An owner opens this rear part of a robot vacuum's 320 mm round top deck to lift out the dust bin, so it swings 92° about an axis 42 mm ahead of the deck's centre and 3.1 mm below its own underside. With y toward the tail from that centre, it starts at y = -27.6 mm, 0.8 mm behind the fixed front panel, which has the same thickness and height, and clears a 104 mm trim ring centred at y = -28, whose 1 mm flange, 112 mm across, lies under its edge; two hinge arms, 12 mm wide at x = ±74.5, bring flat feet against its underside from y = -26 to -12. Shut, it rests on a ledge at 156.5 to 158 mm radius, with the shell's roof 1.6 mm and the bin's lid 2.2 mm below its underside, and 500,000 a year are wanted with a good visible surface.

The lid is a cover that is handled every few days and seen all the time. I mould it in ABS against a polished cavity and gate it at the straight front edge, which faces the seam.

The plate is 2.4 mm thick. Its rear span is wide and unsupported over the bin, so ribs limit its sag: two across, 240 and 190 mm long, and two lengthwise near the sides. They are only 1.2 mm high, which leaves 0.4 mm to the roof. So low, the two across add only about 6% to the plate's stiffness. But they lie ahead of and behind the bin, which reaches from y = 44 to 104 mm, and under a pressing hand they land on the roof after 0.4 mm and leave the plate a span of 78 mm.

A pair of low ribs straddles each hinge foot with 0.1 mm on either side. They place both hinges sideways while the feet are welded on, and no screw or sink mark from a boss shows on top. Fore and aft they hold nothing, and 0.2 mm of play over their 9 mm lets a foot turn by 1.3°, so the welding jig must hold the pins of both hinges on one axis, 14.4 mm ahead of the lid's front edge. The 1 mm rebate round the turret opening lets the trim's flange sit flush with the underside.

The lower front edge has a 1 mm chamfer, because it passes close to the front panel when the lid opens. A square edge would swing 14.73 mm from the axis, and the panel's upper edge stands 14.67 mm from it, so the 0.8 mm seam would shrink to 0.06 mm, which is less than the mouldings vary. The chamfer leaves 0.3 mm, and above it a face 1.4 mm high for the gate. The half of the trim that is glued to the lid ends flush with this edge, so I ask the trim's designer for the same 1 mm chamfer on the lower edge of both its ends.

The model, in CadQuery:

```python
"""Lid. x and y start at the deck's centre; z starts at the floor, 79.6 mm below the lid's underside."""

import cadquery as cq

ROOF = 78
PANEL_UNDER = 79.6
TOP = 82
PANEL_R = 160
SEAM_Y, SEAM_GAP = -28, 0.8
SEAM_BEVEL = 1                              # lets the lower front edge swing past the front panel
TURRET_AT = (0, SEAM_Y)
TRIM_R = (45, 52)
TRIM_LAP = (4, 1)
HINGE_X = 74.5
HINGE_W = 12

y, z = SEAM_Y + SEAM_GAP / 2, PANEL_UNDER
underside = cq.Workplane("XY", origin=(0, 0, PANEL_UNDER))

# round top, cut away for the turret, with a rebate for its half of the trim
plate = underside.circle(PANEL_R).extrude(TOP - PANEL_UNDER).faces(">Z").edges().fillet(1)
rear = cq.Workplane("XY", origin=(0, y, z)).box(340, 170 - y, TOP - PANEL_UNDER, centered=(True, False, False))
turret = underside.moveTo(*TURRET_AT).circle(TRIM_R[1] + 0.1).extrude(TOP - PANEL_UNDER)
trim_rebate = underside.moveTo(*TURRET_AT).circle(TRIM_R[1] + TRIM_LAP[0] + 0.1).extrude(TRIM_LAP[1])
lid = plate.intersect(rear).cut(turret).cut(trim_rebate)

# ribs
rib_depth = PANEL_UNDER - (ROOF + 0.4)
lid = (
    lid
    .union(underside.moveTo(0, 34).rect(240, 1.2).extrude(-rib_depth))
    .union(underside.moveTo(0, 112).rect(190, 1.2).extrude(-rib_depth))
    .union(underside.pushPoints([(-132, 20), (132, 20)]).rect(1.2, 40).extrude(-rib_depth))
)

# cheeks on both sides of each hinge
cheeks = [(side * (HINGE_X + s * (HINGE_W / 2 + 0.7)), SEAM_Y + 10) for side in (1, -1) for s in (1, -1)]
lid = lid.union(underside.pushPoints(cheeks).rect(1.2, 9).extrude(-1.2))

# chamfer along the lower front edge
bevel = (
    cq.Workplane("YZ")
    .polyline([(y - 1, z - 1), (y + SEAM_BEVEL + 1, z - 1), (y - 1, z + SEAM_BEVEL + 1)])
    .close()
    .extrude(170, both=True)
)
lid = lid.cut(bevel)

result = lid
```
